For a 32 A, 230 V industrial plug (IEC 60309-2, 2P+E, 6h) we need the rigid front that enters the wall socket and holds the pins. From its mouth: 57.3 mm outside, 49.7 mm inside, 46 mm deep, with a key 6 mm wide, 5.9 mm high and 12.5 mm long. Three pins stand on a 25 mm circle, earth on the key's side; their shanks are 8.5, 8.5 and 10.5 mm, with collars that seat 53 mm from the mouth. The socket's sprung lid must catch on the side opposite the key. Behind, a cup of 48.8 mm enters by 2.5 mm, epoxy fills the space, and a soft grip is moulded on, through which the cable may pull with 200 N.

PA6 is tough enough for pressed-in pins and dropped plugs, and a flame-retardant grade suits a part that carries live metal. The 3 mm floor is too thin to hold a pin upright, so each hole gets a boss behind it, for 7 mm of grip with 0.08 mm of interference.

The bore tapers by 0.6 degrees about its 49.7 mm, and the key is cored to keep its wall even. A flange of 68 mm stands just behind the floor, with a catch for the lid that reaches 40 mm from the axis. Behind it, a spigot with a 49 mm bore takes cup and epoxy. Two slots in its outside, 3 mm high and nearly 1 mm deep, key the soft grip. They offer about 65 mm² of bearing face, so 200 N means 3 MPa. Slides form the waist and the slots.

The model, in FreeCAD:

```python
"""Plug shroud."""

import FreeCAD as App
import Part
from FreeCAD import Vector
from math import cos, radians, sin, tan

WALL = 3
DRAFT = 0.6
SHROUD_OUT, SHROUD_IN, SHROUD_WAIST, SHROUD_DEPTH = 57.3, 49.7, 55, 46
KEY_WIDE, KEY_HIGH, KEY_LONG = 6, 5.9, 12.5
PIN_CIRCLE = 25
LINE_PIN = 6
EARTH_PIN = 8
PIN_SHANK = 2.5
PIN_BOSS = 4
PIN_SEAT = 53
PIN_TURNS = {"PE": 0, "L": -120, "N": -240}  # clockwise on the socket's face, earth beside the key as 6h asks
PINS = {net: (PIN_CIRCLE / 2 * cos(radians(a)), PIN_CIRCLE / 2 * sin(radians(a))) for net, a in PIN_TURNS.items()}
FLANGE_R = 34
FLANGE_Z = 49.5
FLANGE_TOP = 52.5
COLLAR_R = 30.5
COLLAR_TOP = 55.5
SPIGOT_IN = 24.5
SPIGOT_TOP = 63
SPIGOT = [(28.7, COLLAR_TOP), (28.7, FLANGE_TOP), (26.5, FLANGE_TOP), (26.4, SPIGOT_TOP)]


def turn(*profile):
    """A body of revolution about z from (radius, z) corners."""
    points = [Vector(r, 0, z) for r, z in profile]
    half = Part.Face(Part.makePolygon(points + points[:1]))
    return half.revolve(Vector(0, 0, 0), Vector(0, 0, 1), 360)


def pegs(spots, d, z0, z1, draft=0):
    """Bosses or holes, d across at z0, that narrow by their draft toward z1."""
    high = z1 - z0
    if draft:
        return [Part.makeCone(d / 2, d / 2 - high * tan(radians(draft)), high, Vector(x, y, z0)) for x, y in spots]
    return [Part.makeCylinder(d / 2, high, Vector(x, y, z0)) for x, y in spots]


def slot(x, length, width, z):
    """Outline of a slot along x, centred on (x, 0) at height z."""
    r = width / 2
    x0, x1 = x - length / 2 + r, x + length / 2 - r
    a, b, c, d = Vector(x0, -r, z), Vector(x1, -r, z), Vector(x1, r, z), Vector(x0, r, z)
    return Part.Wire([
        Part.LineSegment(a, b).toShape(),
        Part.Arc(b, Vector(x1 + r, 0, z), c).toShape(),
        Part.LineSegment(c, d).toShape(),
        Part.Arc(d, Vector(x0 - r, 0, z), a).toShape(),
    ])


def spigot_slots():
    """Two slots round the shroud's spigot, into which the body is keyed."""
    z = COLLAR_TOP + 1
    slots = Part.makeBox(32, 130, 3, Vector(-16, -65, z))
    return slots.cut(Part.makeCylinder(SPIGOT_IN + 1, 3, Vector(0, 0, z)))


out, waist, bore, lean = SHROUD_OUT / 2, SHROUD_WAIST / 2, SHROUD_IN / 2, SHROUD_DEPTH / 2 * tan(radians(DRAFT))
back = SHROUD_DEPTH + WALL
shroud = turn(
    (bore + lean, 0), (out - 0.5, 0), (out, 0.5), (out, 13.5), (waist, 14), (waist, 44), (out - 0.2, 44.5), (out - 0.2, 45.5),
    (waist, 46), (waist, FLANGE_Z - 0.4), (FLANGE_R, FLANGE_Z), (FLANGE_R, FLANGE_TOP), (COLLAR_R, FLANGE_TOP), (COLLAR_R, COLLAR_TOP), *SPIGOT,
    (SPIGOT_IN, SPIGOT_TOP), (SPIGOT_IN, SPIGOT_TOP - 3), (SPIGOT_IN - 0.2, back), (0, back), (0, SHROUD_DEPTH), (bore - lean, SHROUD_DEPTH))

# key
key = Part.makeBox(out + KEY_HIGH - waist + 1, KEY_WIDE, KEY_LONG, Vector(waist - 1, -KEY_WIDE / 2, 0))
key = key.makeFillet(2, [e for e in key.Edges if e.CenterOfMass.x > out + KEY_HIGH - 0.01 and e.BoundBox.ZLength > 1])
shroud = shroud.fuse(key).removeSplitter()

# core in the key
core_high = KEY_LONG - 2
narrow = 2 * core_high * tan(radians(1))
core = Part.makeLoft([slot(out + 1.5, 5, 2.6, 0), slot(out + 1.5, 5 - narrow, 2.6 - narrow, core_high)], True, True)
shroud = shroud.cut(core)

# catch for the socket's lid
corners = [Vector(x, y, FLANGE_Z) for x, y in [(-30, 13), (-40, 3.5), (-40, -3.5), (-30, -13), (-30, 13)]]
tab = Part.Face(Part.makePolygon(corners)).extrude(Vector(0, 0, FLANGE_TOP - FLANGE_Z))
tab = tab.makeFillet(3, [e for e in tab.Edges if e.CenterOfMass.x < -39.99 and e.BoundBox.ZLength > 1])
shroud = shroud.fuse(tab).removeSplitter()

shroud = shroud.cut(spigot_slots())
for net, spot in PINS.items():
    shank = (EARTH_PIN if net == "PE" else LINE_PIN) + PIN_SHANK
    shroud = shroud.fuse(pegs([spot], shank + PIN_BOSS, back, PIN_SEAT, 2))
    shroud = shroud.cut(pegs([spot], shank - 0.08, SHROUD_DEPTH, PIN_SEAT))

result = shroud.removeSplitter()
Part.show(result)
```
